- The moving body of a mesh stretcher: a cylinder rod draws it along a beam, and it carries both gripping jaws.
- Datum: x forward from its rear face, z up from the beam's top, y from the centreline.
- Below: a 94 × 58 mm slide pad with its top at z = 3. M5 × 20 screws come up at x = 26 and 86, with 8.3 mm left for this part.
- Rear: a pulling head on an axis at z = 33.5, 32 mm in diameter and 8 mm thick, on a neck 10.5 mm long and 22 mm wide. It needs 1 mm of float sideways and 1.5 mm upward, and must allow this part to be lowered over it.
- Lower jaw: 35 mm wide, centred at x = 79, underside at z = 27, with M6 threads at y = ±20.
- Toggle base at z = 56: M6 bolts at x = 9.5 and 37.5, y = ±24, reaching 13.8 mm in.
- Loads: pull 1,000 N, mesh lift 780 N, jaw squeeze 1,200 N.
- 1,500 a year.

Everything meets in this block, so I mill it in one piece from aluminium 6061-T6, 100 × 60 mm and 53 mm high, and finish it black.

The rear has a T-slot open at the bottom: a 24 mm slot through a 10 mm wall, then a cavity 35 mm wide and 9 mm deep. The block drops over the pulling head, which keeps its float.

In front, the top steps down to a 36 mm seat for the jaw, with a 3 mm lip ahead of it. Two M6 screws hold the jaw from below. Their heads sink into 11 mm counterbores, clear of the slide pad, with 10.5 mm of metal above them.

Squeeze and mesh lift try to tip the toggle backward about x = 0: 1,200 N × 79 mm + 780 N × 96.5 mm puts about 2,130 N on each front bolt. The M6 threads are 16 mm deep, so the bolts engage over two diameters. The M5 threads underneath are 12 mm deep.

The model, in CadQuery:

```python
"""Carriage."""

import cadquery as cq

CYL_Z = 33.5
COUPLING_D = 32
COUPLING_FLATS = 22
COUPLING_HEAD = 8
FORK_T, FORK_R, END_PLAY, SIDE_FLOAT, FLOAT = 10, 6, 0.5, 1, 1.5  # the head floats in a T-slot, so that the rod only pulls and pushes
TEE_L = COUPLING_HEAD + 2 * END_PLAY
FORK_W, TEE_D = COUPLING_FLATS + 2 * SIDE_FLOAT, COUPLING_D + 2 * FLOAT
CAR_L, CAR_W, CAR_TOP, CAR_R, CAR_SLOPE = 100, 60, 56, 4, 12
JAW_X, SEAT_Z, LIP_Z, SEAT_PLAY = 79, 27, 30, 0.5
PAD_T = 3
GUIDE_XS = (26, 86)
BOLT_DEPTH = 16
GUIDE_DEPTH = 12
M6_BORE = 11
JAW_SCREW_GRIP = 10.5
JAW_W = 35
JAW_SCREW_YS = (-20, 20)  # from below, through the carriage
SEAT_FROM, SEAT_TO = JAW_X - JAW_W / 2 - SEAT_PLAY, JAW_X + JAW_W / 2 + SEAT_PLAY
TOGGLE_X = 9.5
BOLT_XS, BOLT_Y, M6_CLEAR = (0, 28), 24, 6.6
BOLTS = [(TOGGLE_X + x, y) for y in (-BOLT_Y, BOLT_Y) for x in BOLT_XS]


def tapped(body, face, points, d, pitch, depth):
    """The body with blind tapped holes at the points of a face."""
    plane = body.faces(face).workplane(origin=(0, 0, 0))
    body = plane.pushPoints(points).hole(d, depth)
    plane = body.faces(face).workplane(origin=(0, 0, 0))
    return plane.pushPoints(points).hole(d - pitch, depth + 3 * pitch)


carriage = (
    cq.Workplane("XZ")
    .polyline([(0, PAD_T), (CAR_L, PAD_T), (CAR_L, LIP_Z), (SEAT_TO, LIP_Z), (SEAT_TO, SEAT_Z), (SEAT_FROM, SEAT_Z),
               (SEAT_FROM, CAR_TOP - CAR_SLOPE), (SEAT_FROM - CAR_SLOPE, CAR_TOP), (0, CAR_TOP)])
    .close()
    .extrude(CAR_W / 2, both=True)
    .edges("|Z").edges("<X")
    .fillet(CAR_R)
)

fork = (
    cq.Workplane("YZ")
    .rect(FORK_W, 2 * CYL_Z + TEE_D)
    .extrude(FORK_T + TEE_L)
    .edges("|X")
    .fillet(FORK_R)
)
tee = (
    cq.Workplane("YZ")
    .workplane(offset=FORK_T)
    .center(0, CYL_Z / 2)
    .slot2D(CYL_Z + TEE_D, TEE_D, 90)
    .extrude(TEE_L)
)
carriage = carriage.cut(fork).cut(tee)

carriage = tapped(carriage, ">Z", BOLTS, 6, 1, BOLT_DEPTH)
carriage = (
    carriage.faces("<Z")
    .workplane(origin=(0, 0, 0))
    .pushPoints([(JAW_X, y) for y in JAW_SCREW_YS])
    .cboreHole(M6_CLEAR, M6_BORE, SEAT_Z - PAD_T - JAW_SCREW_GRIP)
)
carriage = tapped(carriage, "<Z", [(x, 0) for x in GUIDE_XS], 5, 0.8, GUIDE_DEPTH)

result = carriage
```
